The left end wall of a hotel sideboard's case, 475 deep and 808 high; its outer face shows. Positions in mm run back and up from the inner face's lower front corner.
- Three cross panels butt against it, centred 12.5, 605 and 799 up. Each has four 8 mm dowels standing out 11, at 40, 168, 296 and 424 back.
- A 6 mm back panel, front face 463 back, reaches 7.5 past the inner face and slides in from above.
- Hinge plates: 3.5 mm screws biting 14, at 37 back and 79, 111, 510 and 542 up; 120 N pull per plate.
- Drawer slide: 4 mm screws biting 12, at 702 up and 37, 229 and 421 back.
- Shelf pins: 5 mm, entering 7.5, at 37 and 426 back; 245, 295 or 345 up.
- It carries half of 72 kg from the top.
- Dry rooms; 200 a year.

Everything attaches to the inner face while the outer one must stay flawless, so I want a smooth board that is machined from one side only. That is MDF, cut, grooved and drilled on a CNC router in one set-up, then lacquered.

The deepest holes set the thickness. The slide pilots go 15 mm in, which in 22 mm board leaves 7 mm behind them; 18 mm board would leave only 3. The dowel holes are 12 mm deep for dowels that enter 11, and the pin holes 9.5 for pins that enter 7.5.

The back's groove is 6.4 mm wide and 8 deep, so a 6 mm panel slides in with a little play. It runs out at both ends: the panel can enter from the top, and the cutter leaves no rounded corner to clear. Behind it stands a 5.6 mm strip. Hinge and slide screws get pilots of 2.3 and 2.7 mm, so that they don't split the board.

The model, in CadQuery:

```python
"""Left side."""

import cadquery as cq

CASE_D = 475
CASE_H = 808
SIDE_T = 22
BOTTOM_T = 25
PANEL_T = 18
BACK_INSET = 12
GROOVE_W = 6.4
GROOVE_DEEP = 8
GLIDE_H = 6
BASE_H = 25
CUPBOARD_H = 571
INNER_D = CASE_D - BACK_INSET
CASE_Z = GLIDE_H + BASE_H
FLOOR_Z = CASE_Z + BOTTOM_T
DECK_Z = FLOOR_Z + CUPBOARD_H + PANEL_T  # upper face
TOP_Z = CASE_Z + CASE_H
DIVIDER_H = TOP_Z - PANEL_T - DECK_Z
DOWEL_D = 8
DOWEL_IN_FACE = 12
DOWEL_Y = (40, 168, 296, 424)
DOWEL_Z = (FLOOR_Z - BOTTOM_T / 2, DECK_Z - PANEL_T / 2, TOP_Z - PANEL_T / 2)
PILOT_D = 2.7
PILOT_DEEP = 15
SHELF_Z = FLOOR_Z + 270
SHELF_PITCH = 50
PIN_D = 5
PIN_HOLE_DEEP = 9.5
PIN_ROW = 37
PIN_Y = (PIN_ROW, INNER_D - PIN_ROW)
HINGE_INSET = 70
HINGE_Z = (FLOOR_Z + HINGE_INSET, FLOOR_Z + CUPBOARD_H - HINGE_INSET)
PLATE_Y = 37
PLATE_PITCH = 32
HINGE_PILOT_D = 2.3
HINGE_PILOT_DEEP = 14.5
SLIDE_CASE_Y = (37, 229, 421)
BOX_Z = DECK_Z + DIVIDER_H / 2  # the drawer slide, midway between the upper two cross panels
LEFT = 1


def side_holes(hand):
    """Diameter, depth and places of each kind of hole in a side."""
    holes = {
        "dowel": (DOWEL_D, DOWEL_IN_FACE, [(y, z) for z in DOWEL_Z for y in DOWEL_Y]),
        "shelf pin": (PIN_D, PIN_HOLE_DEEP, [(y, SHELF_Z + k * SHELF_PITCH) for y in PIN_Y for k in (-1, 0, 1)]),
        "hinge pilot": (HINGE_PILOT_D, HINGE_PILOT_DEEP, [(PLATE_Y, z + s * PLATE_PITCH / 2) for z in HINGE_Z for s in (-1, 1)]),
        "slide pilot": (PILOT_D, PILOT_DEEP, [(y, BOX_Z) for y in SLIDE_CASE_Y]),
    }
    return {kind: (d, deep, [(hand * y, z - CASE_Z) for y, z in places]) for kind, (d, deep, places) in holes.items()}


hand = LEFT

panel = (
    cq.Workplane("XY")
    .moveTo(hand * CASE_D / 2, CASE_H / 2)
    .rect(CASE_D, CASE_H)
    .extrude(-SIDE_T)
    .moveTo(hand * (INNER_D + GROOVE_W / 2), CASE_H / 2)
    .rect(GROOVE_W, CASE_H)
    .cutBlind(-GROOVE_DEEP)
)
for d, deep, places in side_holes(hand).values():
    panel = panel.pushPoints(places).hole(d, deep)

result = panel
```
